The beam that lifts film rolls of 1450 kg is built from two parallel steel tubes. This part joins the tubes along their whole length; two of them, 38 apart, close the beam into a box. 60 a year.

From its centre, x along the beam, y across the gap:
- The tubes' facing sides are 180 apart; the end plates are 2990 apart. All are welded to it.
- Shear across the gap: 7.1 kN at each end of the beam, shared by the two. Twist of the beam: 3.6 kN m at each end.
- Hoses with ends 17 across pass at (824.5, −52) and (−824.5, 52), through both.
- Two 12 mm hoses, side by side, pass slantwise near x −1050, y 0; their crimped ends are threaded through first.
- Hose clips with M5 screws sit at (250, −33) and (−250, −33).
- Indoor use.

A flat strip does this job: 2990 x 180 fills the space between the tubes and the end plates, so every edge can be welded.

It is 8 thick. Shear is low even at the slot: 3550 / (8 × 136) = 3.3 N/mm² in each web. If the box took all the twist, that would add 3,600,000 / (2 × 38 × 136 × 8) = 44 N/mm² there. Weldable S355 has room.

The two straight hose ends get holes of 36, which leave room to guide them in. The slanting pair gets a slot of 130 x 44, long in the beam's direction because the hoses lean that way. It still leaves 136 of the 180 height.

Both webs have the same holes, so one cut pattern serves both and the openings line up. The two M5 clip holes are drilled and tapped after laser cutting.

The model, in OpenSCAD:

```openscad
// Swing web.

$fn = 96;

SIDES = [-1, 1];
HOSE_HOLE = 36;
SWING_HALF = 1495;
CHORD = [120, 80];
RAIL_SPREAD = 130;
SWING_WEB_T = 8;
BRIDGE_T = 45;
SHIFT_AXIS = [22, 52];
SHIFT_BODY = 850;
SHIFT_CAP_PORT = [-40, 0, 48 - SHIFT_BODY];  // seat
WEB_SLOT_X = 1050;
WEB_SLOT = [130, 44];
HOSE_CLIPS_X = [-250, 250];
CLIP_ARM = 19;

SWING_GAP = 2 * RAIL_SPREAD - CHORD[1];
HOSE_CLIP_SCREWS = [for (x = HOSE_CLIPS_X) [x, SHIFT_AXIS[1] - CLIP_ARM]];

port = BRIDGE_T / 2 - SHIFT_CAP_PORT[2];

module slot(size) {
    hull()
        for (side = SIDES)
            translate([side * (size[0] - size[1]) / 2, 0])
                circle(d = size[1]);
}

module holes(d, points) {
    for (p = points)
        translate(p)
            circle(d = d);
}

module web() {
    linear_extrude(SWING_WEB_T)
        difference() {
            square([2 * SWING_HALF, SWING_GAP], center = true);
            translate([-WEB_SLOT_X, 0])
                slot(WEB_SLOT);
            holes(HOSE_HOLE, [for (side = SIDES) [side * port, -side * SHIFT_AXIS[1]]]);
            holes(5, [for (s = HOSE_CLIP_SCREWS) [s[0], -s[1]]]);
        }
}

web();
```
